A glass door of about 14 kg has to swing shut by itself. A straight spring on the hinge axis, hidden in the door's hollow stile, does this by twisting: its foot turns with the door and its head is held by the fixed upper hinge pin.

- Heights from the spring's foot: the lower socket grips from 0 to 8 mm, the upper one from 1,197 to 1,205 mm. Both sockets will be cut to suit the spring's section.
- Between them it passes through a 5 mm bore.
- It is wound by 195° at assembly, with the door shut. Opening adds 100°.
- Hinge friction is 0.3 Nm. The spring should give at least 0.8 Nm shut and at most 2 Nm wide open.
- Damp air; no access after assembly.
- 4,000 a year.

Torque at both ends of the swing settles the section. A square bar needs no formed ends, since its own flats carry the torque in the sockets. It is simply cut to 1,205 mm from straight spring wire.

With 1,189 mm free between the sockets and a shear modulus of 72 GPa, a 2.5 mm square gives 5.8 Nmm a degree. That is 1.1 Nm after 195° and 1.7 Nm after 295°. A 2 mm square would give under 0.5 Nm shut, and a 3 mm one over 2.3 Nm, so both miss the limits.

The stress wide open is 1,710 / (0.208 × 2.5³) = 526 MPa in shear. Soft stainless would take a set, so the wire is hard-drawn 301 spring stainless, which also needs no coating in the damp stile. The section measures 3.5 mm across its corners and turns freely in the 5 mm bore.

CAD program (CadQuery, mm):

```python
"""Torsion rod."""

import cadquery as cq

DOOR_Z0, DOOR_Z1 = 303, 1572
WALL = 2
KEY_LEG = 60
KEY_PLAY = 0.15
PIN_L = 12
COLLAR_T = 1
BUSH_FLANGE = 1
UPPER_HINGE_Z = DOOR_Z1 + BUSH_FLANGE + COLLAR_T + 1
TORSION = 2.5
TORSION_GRIP = 8
KEY_HEEL = WALL + KEY_PLAY
ANCHOR_Z = DOOR_Z0 + KEY_HEEL + KEY_LEG
TORSION_L = round(UPPER_HINGE_Z - COLLAR_T - PIN_L + TORSION_GRIP - ANCHOR_Z)

bar = cq.Workplane("XY").box(TORSION, TORSION, TORSION_L, centered=(True, True, False))

result = bar
```
